The ram is the rising column of a 15 t screw jack. It carries 147 kN from a flat jacking pad, 90 mm across, down to a bronze nut. Measure everything from its lower end, which is 56 mm above the ground when the jack is down; the jack must then pass into a 310 mm gap.

- Guide: 55 mm bore, 60 mm long, its top at 161 mm on the lowered ram. The ram rises 125 mm through it.
- Fixed key: 12.8 mm wide, its inner face 22.65 mm from the axis. It reaches up to 160.5 mm on the lowered ram and takes 16 kN sideways.
- Nut: a flange 54.85 mm across under the ram. Above it a shank of 40.92 mm, with a press band of 40.07 mm at 50 to 60 mm height.
- Two 5 mm pins, ±21.5 mm from the axis, standing 30 mm up from the flange.
- Screw and 34 mm stop nut inside, up to 203 mm.

The thread over the nut must be greased from outside, through an M6 nipple. 3,000 a year.

A head on a long shank suits a forging, and the volume pays for the die. C45 is strong enough: the worst seat, the ring that stands on the nut's flange, sees 147 kN / 718 mm² = 205 MPa.

The shank is ground to 54.85 mm, for 0.15 mm of play in the guide. Inside, a 41 mm bore takes the nut's shank, with a short 40 mm band at its top for the press fit. That bore is 60.2 mm deep, so the nut seats on its flange alone. Above it a 35 mm bore clears the stop nut and ends at 204 mm.

The keyway is 13 mm wide, with its floor 22.5 mm from the axis, and runs up to 190 mm, past the key's highest reach. Its flanks are induction-hardened against wear.

The head is 79 mm across, inside the pad, and rises 4 mm to a 40 mm flat that keeps the load near the axis. The top is at 217 mm, so the jack closes to 273 mm. The nipple sits at 178 mm, always above the guide.

The model, in FreeCAD:

```python
"""Ram."""

import math
import FreeCAD as App
import Part
from FreeCAD import Vector

BORE_D = 55
NUT_D = 41
NUT_L = 60
NUT_BLEND = 1.5
NUT_GRIP_D = 40
NUT_GRIP = 10
DOWEL_D = 5
DOWEL_L = 40
DOWEL_SEAT = 10
DOWEL_X = 21.5
RAM_D, RAM_BORE, RAM_BORE_L, RAM_NIPPLE_Z = BORE_D - 0.15, 35, 204, 178
NUT_ROOM_L = NUT_L + 0.2  # the nut seats on its flange alone; the ram's shoulder backs its top only in an overload
HEAD_Z, HEAD_R, HEAD_H, HEAD_BLEND = 197, 39.5, 16, 7
CROWN_R, CROWN = 20, 4
KEY_W, KEYWAY_FLOOR, KEYWAY_END = 13, 22.5, 190
GREASE_NIPPLE_D = 6  # thread, major diameter


def tan(angle):
    return math.tan(math.radians(angle))


def line(*points):
    """A polyline through (radius, z) points."""
    return Part.makePolygon([Vector(r, 0, z) for r, z in points])


def quarter(start, end):
    """A quarter circle between (radius, z) points that sets off along z."""
    a, b = Vector(start[0], 0, start[1]), Vector(end[0], 0, end[1])
    centre = Vector(b.x, 0, a.z)
    middle = centre + (a + b - centre * 2) * math.sqrt(0.5)
    return Part.Arc(a, middle, b).toShape()


def turned(*profile):
    """The solid that a closed profile sweeps around z."""
    return Part.Face(Part.Wire(list(profile))).revolve(Vector(0, 0, 0), Vector(0, 0, 1), 360)


def drilled(d, start, end):
    """A blind hole along z, with the drill's point."""
    return turned(line((0, start), (d / 2, start), (d / 2, end), (0, end + d / 2 * tan(31)), (0, start)))


RAM_TOP = HEAD_Z + HEAD_H + CROWN
GRIP_Z = NUT_L - NUT_GRIP
DOWEL_GROOVE_D, DOWEL_GROOVE_L = DOWEL_D + 0.2, DOWEL_L - DOWEL_SEAT + 2

blend_start = (RAM_D / 2, HEAD_Z - HEAD_BLEND)
blend_end = (RAM_D / 2 + HEAD_BLEND, HEAD_Z)
outside = turned(
    line((0, 0), (RAM_D / 2 - 0.3, 0), (RAM_D / 2, 0.3), blend_start),
    quarter(blend_start, blend_end),
    line(
        blend_end,
        (HEAD_R, HEAD_Z),
        (HEAD_R, HEAD_Z + HEAD_H),
        (CROWN_R, RAM_TOP),
        (0, RAM_TOP),
        (0, 0),
    ),
)
head_edges = [
    e for e in outside.Edges if isinstance(e.Curve, Part.Circle) and abs(e.Curve.Radius - HEAD_R) < 0.001
]
outside = outside.makeFillet(4, head_edges)

corner_start = (NUT_GRIP_D / 2, NUT_ROOM_L - 0.45)
corner_end = (NUT_GRIP_D / 2 - 0.45, NUT_ROOM_L)
inside = turned(
    line(
        (0, 0),
        (NUT_D / 2 + NUT_BLEND, 0),
        (NUT_D / 2, NUT_BLEND),
        (NUT_D / 2, GRIP_Z - 1),
        (NUT_GRIP_D / 2, GRIP_Z),
        corner_start,
    ),
    quarter(corner_start, corner_end),
    line(
        corner_end,
        (RAM_BORE / 2, NUT_ROOM_L),
        (RAM_BORE / 2, RAM_BORE_L),
        (0, RAM_BORE_L),
        (0, 0),
    ),
)

# open at the bottom, round at the top
key_r = KEY_W / 2
left = Vector(-key_r, -KEYWAY_FLOOR, KEYWAY_END - key_r)
right = Vector(key_r, -KEYWAY_FLOOR, KEYWAY_END - key_r)
keyway_sides = Part.makePolygon(
    [left, Vector(-key_r, -KEYWAY_FLOOR, -10), Vector(key_r, -KEYWAY_FLOOR, -10), right]
)
keyway_end = Part.Arc(right, Vector(0, -KEYWAY_FLOOR, KEYWAY_END), left).toShape()
keyway = Part.Face(Part.Wire([keyway_sides, keyway_end])).extrude(Vector(0, -10, 0))

ram = outside.cut(inside).cut(keyway)
dowel_groove = drilled(DOWEL_GROOVE_D, 0, DOWEL_GROOVE_L).translated(Vector(-DOWEL_X, 0, 0))
for angle in (0, 180):
    ram = ram.cut(dowel_groove.rotated(Vector(0, 0, 0), Vector(0, 0, 1), angle))

# leads grease onto the thread, over the nut
grease_hole = Part.makeCylinder(GREASE_NIPPLE_D / 2, RAM_D, Vector(0, 0, RAM_NIPPLE_Z), Vector(0, 1, 0))
ram = ram.cut(grease_hole)

result = ram
Part.show(result)
```
